- Amber reflector for a unicycle's pedal, returning headlamp light to the front or rear.
- Sits in the side of a rubber tread block. The flat part of that side is 66 mm long and 21 mm high.
- A steel rod runs through the block; rubber begins to thin dangerously if the reflector goes deeper than 5 mm.
- It must not stand proud of the rubber, where shoes and kerbs would catch it.
- It must stay in through knocks and vibration, yet be replaceable without tools or glue.
- Its optical surface must stay clean and dry enough to work in rain and road dirt.
- Eight per unicycle: 160,000 a year.

Clear amber acrylic can be moulded with its optics built in, and 160,000 a year easily pays for an injection mould. The body is 50 x 10 x 3 mm, which fits the block's side and stays well short of the rod.

The front is smooth, so dirt wipes off. The back has 81 small three-sided prisms, 1 mm high, which turn light back toward its source. They work only with air behind them, so they stand in a recess 1.2 mm deep, and the rim round it keeps them 0.2 mm off the rubber.

A barb on each long side, 28 mm long and 0.8 mm high, catches under a lip in the rubber. The rubber stretches to let it in or out, so the stiff acrylic need not flex. The barbs are 1.5 mm thick and lie at the back, leaving the front edge plain.

The part in CadQuery (millimetres):

```python
"""Reflector."""

from math import asin, degrees, sqrt
import cadquery as cq

REFLECTOR_L, REFLECTOR_W, REFLECTOR_T = 50, 10, 3
BARB, BARB_T, BARB_L = 0.8, 1.5, 28  # one on each side catches under the lip of the block's pocket
PRISM_ROOM, PRISM_R, PRISM_H, PRISM_PITCH, PRISMS = (47.6, 7.8, 1.2), 1.5, 1, (1.7, 2.5), (27, 3)  # cube corners on its back
STANDING = (True, True, False)

# neighbouring triangles point opposite ways
cells = [
    cq.Location(
        ((i - (PRISMS[0] - 1) / 2) * PRISM_PITCH[0], (j - (PRISMS[1] - 1) / 2) * PRISM_PITCH[1], 0),
        (0, 0, 1),
        90 + 180 * ((i + j) % 2),
    )
    * cq.Location((-PRISM_R / 4, 0, 0))
    for i in range(PRISMS[0])
    for j in range(PRISMS[1])
]

prisms = (
    cq.Workplane(cq.Plane(origin=(0, 0, PRISM_ROOM[2]), xDir=(1, 0, 0), normal=(0, 0, -1)))
    .pushPoints(cells)
    .polygon(3, 2 * PRISM_R)
    .extrude(PRISM_H, taper=degrees(asin(1 / sqrt(3))))
)

reflector = (
    cq.Workplane("XY")
    .box(REFLECTOR_L, REFLECTOR_W, REFLECTOR_T, centered=STANDING)
    .edges("|Z")
    .fillet(1)
    .union(cq.Workplane("XY").box(BARB_L, REFLECTOR_W + 2 * BARB, BARB_T, centered=STANDING))
    .cut(cq.Workplane("XY").box(*PRISM_ROOM, centered=STANDING))
    .union(prisms)
)

result = reflector
```
